A drone's exchangeable battery needs a housing for 5.45 kg of lithium pouch cells, in a tray 234.8 × 81.4 mm and 159 mm high. Over it, a frame carries the pack's circuit board and fuse, which reach 26 mm above the tray. Datum: the stack's centreline, and the top of two guides that carry the battery, whose inner faces are 122.9 mm left and right. Ribs on the guides leave 45.2 mm ahead and behind at 65 mm below datum, and 45.9 mm at 9 mm below. A 42 × 18 mm power plug faces down at datum level, 82 mm behind, with screws 56 mm apart and its flange 10 mm up. A sprung hook, 18 mm wide, holds the battery down 16.2 mm above datum, 101 to 105 mm behind. A lid closes the top. Upside down at 3 g the hook takes 185 N. The housing must resist flame, rain and spray; 10,000 a year.

Lithium cells call for a flame-retardant, tough plastic. PC V0 is both, and water does it no harm, but the solvents in many crop sprays crack it where it is stressed. So I mould the case in a PC/PBT blend, also V0, with 2.4 mm walls: its PBT is partly crystalline and resists them. The blend shrinks by about 0.9%, PC by 0.6%. Over 240 mm that is 0.7 mm more, so the mould is cut to the blend's shrinkage.

The lower part is a deep tub that tapers by 2.7 mm a side, enough to leave the mould and to settle between the guides' ribs with 0.1 mm of play. At the floor it clears the cell tray by about 0.2 mm a side. Above, the case widens to 274 mm, and these shoulders rest on the guides. The head also reaches back over the plug, which sits in a 42.4 × 18.4 mm opening and screws to two bosses. That leaves a gap of 0.2 mm all round, open to spray, so the plug goes in with a bead of neutral-cure silicone round its flanks, 3 mm above its face, which the floor wipes into the gap.

Shut tight, the case could burst from the gas of a failing cell, so the head's floor has a 12 mm vent hole, 60 mm behind the centreline. A waterproof, self-adhesive vent membrane, 20 mm across, covers it from below. It is bought to tear at 0.1 bar, which bends the widest wall, 240 × 202 mm, to about 0.38 × 0.01 × 202² / 2.4² = 27 MPa; the blend yields at about 50 MPa. I reckon with 10 L of hot gas a second: through 12 mm it needs about 0.05 bar, but through 8 mm about 0.27 bar, which would bend that wall past 70 MPa.

For the hook, a ledge 26 mm wide and 3 mm thick stands out 6 mm at the rim. 185 N at 4.1 mm gives 0.76 N·m on 39 mm³, or 19 MPa, and two gussets support it.

The rim carries a lip 1.1 mm thick and 2.5 mm high, which stands in sealant in the lid. Four corner bosses take the lid's screws.

CAD program (CadQuery, mm):

```python
"""Battery case, of PC/PBT V0. The brief's datum level is at z = 545; the stack's centreline is at x = y = 0, and -y is behind."""

import math
import cadquery as cq

DRAFT = 1  # degrees, on mouldings and die castings
PILOT = {2.9: 2.4, 3.9: 3.2}  # pilot holes of thread-forming screws
SIDES = (1, -1)
POWER_BOARD_AT = {"front": (198, 523), "rear": (-203, 459)}
SOCKET_SCREWS = [(28, 0), (-28, 0)]
SOCKET_TOP = 545
SOCKET_HALF = (21, 9)
LATCH_LEDGE = (13, 6, 3)  # for the sprung hook: half width, reach, thickness
BATTERY_Y, BATTERY_WALL = -121, 2.4
BATTERY_TUB = [(549, -122.7, 122.7, -46, 46, 9), (347, -120, 120, -43.3, 43.3, 8)]
BATTERY_HEAD = [(-137, -49, 8), (-40, -49, 6), (-36, -99, 8), (36, -99, 8), (40, -49, 6), (137, -49, 8), (137, 49, 8), (-137, 49, 8)]
BATTERY_RIM = 561
VENT_AT, VENT_D = (0, -60), 12  # lets out a failing cell's gas; a membrane is glued over it from below
LID_SCREWS = [(a * 129, b * 36) for a in SIDES for b in SIDES]
LID_LIP = (1.3, 2.5)  # from the outside, height: it stands in a rebate of the lid, in a bead of sealant


def cos(degrees):
    return math.cos(math.radians(degrees))


def tan(degrees):
    return math.tan(math.radians(degrees))


def outline(z, corners, inset=0.0):
    """A wire at z through corners (x, y) or (x, y, radius), given anticlockwise, with every side moved in by inset."""
    points, edges, ends = [cq.Vector(c[0], c[1], z) for c in corners], [], []
    for k, (corner, p) in enumerate(zip(corners, points)):
        a, b = (p - points[k - 1]).normalized(), (points[(k + 1) % len(points)] - p).normalized()
        turn = math.degrees(math.atan2(a.cross(b).z, a.dot(b)))
        inward = cq.Vector(0, 0, 1).cross(a + b).normalized()
        p = p + inward * (inset / cos(turn / 2))
        r = max(corner[2] - inset * math.copysign(1, turn), 0.5) if len(corner) > 2 else 0
        reach = r * abs(tan(turn / 2))
        ends.append((p - a * reach, p + inward * math.copysign(r / cos(turn / 2) - r, turn), p + b * reach, r))
    for k, (start, crown, end, r) in enumerate(ends):
        edges.append(cq.Edge.makeLine(ends[k - 1][2], start))
        if r:
            edges.append(cq.Edge.makeThreePointArc(start, crown, end))
    return cq.Wire.assembleEdges(edges)


def oblong(x0, x1, y0, y1, *r):
    return [(x0, y0, *r), (x1, y0, *r), (x1, y1, *r), (x0, y1, *r)]


def tiers(levels):
    """A ruled loft through levels (z, corners, inset)."""
    return cq.Workplane(obj=cq.Solid.makeLoft([outline(*level) for level in levels], True))


def drafted(corners, z0, z1, draft=DRAFT, inset=0.0):
    """A prism with its outline at z0, narrowing toward z1 by the draft."""
    return tiers([(z0, corners, inset), (z1, corners, inset + abs(z1 - z0) * tan(draft))])


def battery_body(wall=0.0):
    """The tub and its head. With wall: the room inside, open at the rim."""
    (top, *rim), (bottom, *floor) = BATTERY_TUB
    tub = tiers([(top, oblong(*rim), wall), (bottom + wall, oblong(*floor), wall)])
    return tub.union(drafted(BATTERY_HEAD, BATTERY_RIM, SOCKET_TOP + wall, inset=wall))


PLUG_Y = POWER_BOARD_AT["rear"][0] - BATTERY_Y
PLUG_SCREWS = [(x, PLUG_Y) for x, _ in SOCKET_SCREWS]


def lid_lip():
    inset, high = LID_LIP
    outside = drafted(BATTERY_HEAD, BATTERY_RIM, BATTERY_RIM + high, inset=inset)
    return outside.cut(drafted(BATTERY_HEAD, BATTERY_RIM, BATTERY_RIM + high, -DRAFT, BATTERY_WALL))


(half, reach, t), back = LATCH_LEDGE, BATTERY_HEAD[2][1]
case = battery_body().cut(battery_body(BATTERY_WALL)).union(lid_lip())
case = case.union(drafted(oblong(-half, half, back - reach, back + 1, 0.8), BATTERY_RIM, BATTERY_RIM - t))
for x in (half - 1.5, 1.5 - half):
    case = case.union(
        tiers(
            [
                (BATTERY_RIM - t, oblong(x - 0.9, x + 0.9, back - reach + 1, back + 1), 0),
                (BATTERY_RIM - t - 5, oblong(x - 0.8, x + 0.8, back - 0.5, back + 1), 0),
            ]
        )
    )

for spots, top in ((LID_SCREWS, BATTERY_RIM), (PLUG_SCREWS, SOCKET_TOP + 10)):
    foot = SOCKET_TOP + 1
    bosses = cq.Workplane("XY", origin=(0, 0, foot)).pushPoints(spots).circle(6.4 / 2).extrude(top - foot, taper=DRAFT)
    pilots = cq.Workplane("XY", origin=(0, 0, top)).pushPoints(spots).circle(PILOT[2.9] / 2).extrude(-8)
    case = case.union(bosses).cut(pilots)

# the plug is set in sealant here
plug = (
    cq.Workplane("XY", origin=(0, PLUG_Y, SOCKET_TOP))
    .rect(2 * SOCKET_HALF[0] + 0.4, 2 * SOCKET_HALF[1] + 0.4)
    .extrude(3)
    .edges("|Z")
    .fillet(3)
)
vent = cq.Workplane("XY", origin=(*VENT_AT, SOCKET_TOP)).circle(VENT_D / 2).extrude(3, taper=DRAFT)

result = case.cut(plug).cut(vent)
```
